Half of a desk lamp's friction joint stands still on the upright. Take the centre of its flat friction face as datum, with the M5 pivot square to it. The upright, threaded M12 x 1 for 11 mm, comes from straight below, its axis 9 mm behind the face and its end 6.5 mm from the pivot. A nylon ring, 34 mm outside and 28.2 inside, rubs on the face under 190 N. From the other half an 8 mm lug on a 9.5 mm radius reaches 2 mm behind the face; it must be stopped 40 degrees each side of straight up, taking 650 N. Behind the face go 12 mm washers and springs under a screw head, 8.8 mm in all, two 1.9 mm leads, and a press-in cap, 35 mm across with a 31.52 mm spigot 2 mm deep. 20,000 a year.

The shape is a cup with a socket inside, which suits zinc die casting: only the threaded socket, pivot hole and cap seat are machined.

The cup is 35 mm across and 19 deep, to match the cap and hold springs and leads. Its 2.5 mm web is the friction face and is left bare. A curved slot through the web, 8.6 mm wide, gives the lug 0.3 mm of play each side; its end centres lie 38.2 degrees from the top, so the lug meets them at 40.

The socket's boss begins 6.5 mm from the pivot, clear of the washers, and leaves about 1.5 mm round the thread. The cap seat is bored 31.5 mm by 2.2 deep for a light press. Draft is 0.8 degrees outside and 2 inside.

CAD program (FreeCAD, mm):

```python
"""Fixed hub. The friction face lies at z = 0 and the cup opens toward +z; up in the lamp is +y."""

import FreeCAD as App
import Part
from FreeCAD import Vector
from math import cos, degrees, radians, sin, tan

PLAY = 0.2
TUBE_D = 12
HUB_D = 35
HUB_W, WEB, HUB_BORE = 19, 2.5, 30.6        # each half is a cup
DRAFT_OUT = 0.8
DRAFT_IN = 2
CAST_ROUND = 0.4
SOCKET_R, SOCKET_Z, SOCKET_W, SOCKET_ROUND = 6.5, 9, 15.5, 6.5      # bosses for the tubes
FIXED_SOCKETS = (270,)
CAP_SEAT = 31.5
CAP_DEPTH = 2.2
PIVOT_HOLE = 5.1
LUG_R = 9.5
LUG_D = 8
LUG_PLAY = 0.3
TILT = 40                                   # each side of straight up
SLOT_ARC = TILT - degrees(LUG_PLAY / LUG_R)


def radial(z, angle, r=0):
    """A plane at height z that faces outward at the given angle."""
    x, y = cos(radians(angle)), sin(radians(angle))
    return Vector(r * x, r * y, z), Vector(x, y, 0)


def hub_cup(sockets, machined):
    """What both hub halves share: friction face at z = 0, a tube boss at each angle, the cap's seat."""
    top = HUB_W - CAP_DEPTH - PLAY
    inset = (top - WEB) * tan(radians(DRAFT_IN))
    x_end = SOCKET_R + HUB_D / 2
    # the wedge narrows along y, so it is stood up afterwards
    boss = Part.makeWedge(
        SOCKET_R, WEB, -SOCKET_W / 2, -SOCKET_W / 2 + inset, SOCKET_R + inset,
        x_end, top, SOCKET_W / 2, SOCKET_W / 2 - inset, x_end - inset,
    ).rotated(Vector(0, 0, 0), Vector(1, 0, 0), 90)
    boss = boss.makeFillet(SOCKET_ROUND, [
        e for e in boss.Edges
        if e.BoundBox.ZMin > top - 0.1 and e.BoundBox.YLength < 0.1
    ])

    depth = HUB_W - WEB
    hollow = Part.makeCone(
        HUB_BORE / 2 - depth * tan(radians(DRAFT_IN)), HUB_BORE / 2, depth, Vector(0, 0, WEB)
    )
    for angle in sockets:
        hollow = hollow.cut(boss.rotated(Vector(0, 0, 0), Vector(0, 0, 1), angle))
    # every edge that stays below the open end
    hollow = hollow.makeFillet(CAST_ROUND, [e for e in hollow.Edges if e.BoundBox.ZMax < HUB_W - 0.1])

    cup = Part.makeCone(HUB_D / 2 - HUB_W * tan(radians(DRAFT_OUT)), HUB_D / 2, HUB_W).cut(hollow)
    if machined:
        cup = cup.cut(Part.makeCylinder(CAP_SEAT / 2, CAP_DEPTH, Vector(0, 0, HUB_W - CAP_DEPTH)))
        for angle in sockets:
            tube = Part.makeCylinder(TUBE_D / 2, HUB_D, *radial(SOCKET_Z, angle, SOCKET_R - 1))
            cup = cup.cut(tube)     # M12 x 1
    return cup


machined = True

# the slot's ends stop the lug
s, c = sin(radians(SLOT_ARC)), cos(radians(SLOT_ARC))
r_in = LUG_R - LUG_D / 2 - LUG_PLAY
r_out = LUG_R + LUG_D / 2 + LUG_PLAY
r_end = (r_out - r_in) / 2
x_tip, y_tip = LUG_R * s + r_end * c, LUG_R * c - r_end * s
outer_right, outer_left = Vector(r_out * s, r_out * c, 0), Vector(-r_out * s, r_out * c, 0)
inner_right, inner_left = Vector(r_in * s, r_in * c, 0), Vector(-r_in * s, r_in * c, 0)
outline = Part.Wire([
    Part.Arc(outer_right, Vector(0, r_out, 0), outer_left).toShape(),
    Part.Arc(outer_left, Vector(-x_tip, y_tip, 0), inner_left).toShape(),
    Part.Arc(inner_left, Vector(0, r_in, 0), inner_right).toShape(),
    Part.Arc(inner_right, Vector(x_tip, y_tip, 0), outer_right).toShape(),
])
slot = Part.Face(outline).extrude(Vector(0, 0, WEB))

p = hub_cup(FIXED_SOCKETS, machined).cut(slot)
if machined:
    p = p.cut(Part.makeCylinder(PIVOT_HOLE / 2, HUB_W))

result = p
Part.show(result)
```
